- In dental punch pliers, this piece offers five round cutting holes, graded between 0.6 and 2.5 mm, and brings the chosen one under a conical punch.
- Datum: the jaw face it lies on, and the axle it turns on.
- Axle: 4.85 mm thick and 2.8 mm high, under a 7 mm screw head.
- Punch: a 60° cone with a 3 mm base, 7.25 mm from the axle. With parallel jaws its point is 2.29 mm above the jaw face and must seat in the middle size, 1.4 mm.
- Detent: a sprung 2 mm ball, 4 mm from the axle on the line to the punch. Once sprung in, it stands 0.42 mm out of the jaw.
- Slugs fall through a 2.5 mm hole in the jaw under the punch.
- The jaw is 8 mm wide; a finger turns the piece from either side.
- Room: 10.7 mm from the axle, where a spring begins.
- Load: 584 N from the punch.
- Steam at 134 °C; 4,000 a year.

The cone's position settles the thickness. It is 1.4 mm wide 1.21 mm above its point, so the cutting face must lie 3.5 mm above the jaw.

- **Material:** 420 stainless, turned, drilled, hardened to 54 HRC, and then ground on both faces, which leaves the hole rims sharp.
- **Holes:** 0.8, 1.1, 1.4, 1.7 and 2.0 mm, 36 degrees apart. Each has a 1 mm land and then a 2.5 mm relief that lets the slug drop.
- **Dimples:** on the same radii as the holes and drilled from the same side, so that both share one zero. They are 120 degree cones, from which the ball rides out unless friction exceeds 0.58.
- **Bore:** 5 mm, 0.15 mm over the axle, so the cone can pull the hole to its centre.
- **Recess:** 7.6 mm wide and 0.8 mm deep. It sinks the screw head by 0.7 mm and leaves 0.1 mm of end play.
- **Rim:** 20 mm, with a straight knurl, standing 6 mm out on each side of the jaw.

The model, in FreeCAD:

```python
"""Die wheel. It lies on z = 0; the largest hole is toward -x, and each hole's dimple lies on its radius."""

import math

import FreeCAD as App
import Part
from FreeCAD import Vector

WHEEL_D = 20
WHEEL_T = 3.5
WHEEL_CHAMFER = 0.4
KNURL_TEETH, KNURL_DEPTH, KNURL_MOUTH = 63, 0.35, 0.7  # DIN 82 RAA 1.0
DIE_HOLES, DIE_STEP = [2.0, 1.7, 1.4, 1.1, 0.8], 36
DIE_R = 7.25
DIE_LAND, RELIEF_D = 1, 2.5
AXLE_D = 5
RECESS_D, RECESS_DEPTH = 7.6, 0.8
DETENT_R = 4
DIMPLE_D, DIMPLE_ANGLE = 2, 120  # so shallow that the ball rides out of it even when dry
DIMPLE_DEPTH = DIMPLE_D / 2 / math.tan(math.radians(DIMPLE_ANGLE / 2))

ORIGIN, Z_AXIS = Vector(0, 0, 0), Vector(0, 0, 1)

# straight knurl
groove_points = [
    Vector(WHEEL_D / 2 - KNURL_DEPTH, 0, 0),
    Vector(WHEEL_D / 2, -KNURL_MOUTH / 2, 0),
    Vector(WHEEL_D / 2, KNURL_MOUTH / 2, 0),
]
groove = Part.Face(Part.makePolygon(groove_points + groove_points[:1])).extrude(Vector(0, 0, WHEEL_T))
knurl = [groove.rotated(ORIGIN, Z_AXIS, (i + 0.5) * 360 / KNURL_TEETH) for i in range(KNURL_TEETH)]

# half section of the wheel, with the axle hole and its recess
section = [
    Vector(0, AXLE_D / 2, 0),
    Vector(0, WHEEL_D / 2 - WHEEL_CHAMFER, 0),
    Vector(0, WHEEL_D / 2, WHEEL_CHAMFER),
    Vector(0, WHEEL_D / 2, WHEEL_T - WHEEL_CHAMFER),
    Vector(0, WHEEL_D / 2 - WHEEL_CHAMFER, WHEEL_T),
    Vector(0, RECESS_D / 2, WHEEL_T),
    Vector(0, RECESS_D / 2, WHEEL_T - RECESS_DEPTH),
    Vector(0, AXLE_D / 2, WHEEL_T - RECESS_DEPTH),
]
wheel = Part.Face(Part.makePolygon(section + section[:1])).revolve(ORIGIN, Z_AXIS, 360)
wheel = wheel.cut(knurl)

for k, d in enumerate(DIE_HOLES):
    angle = math.radians(180 - k * DIE_STEP)
    radial = Vector(math.cos(angle), math.sin(angle), 0)
    wheel = wheel.cut(Part.makeCylinder(RELIEF_D / 2, WHEEL_T - DIE_LAND, radial * DIE_R))
    wheel = wheel.cut(Part.makeCylinder(d / 2, WHEEL_T, radial * DIE_R))
    wheel = wheel.cut(Part.makeCone(DIMPLE_D / 2, 0, DIMPLE_DEPTH, radial * DETENT_R))

result = wheel
Part.show(result)
```
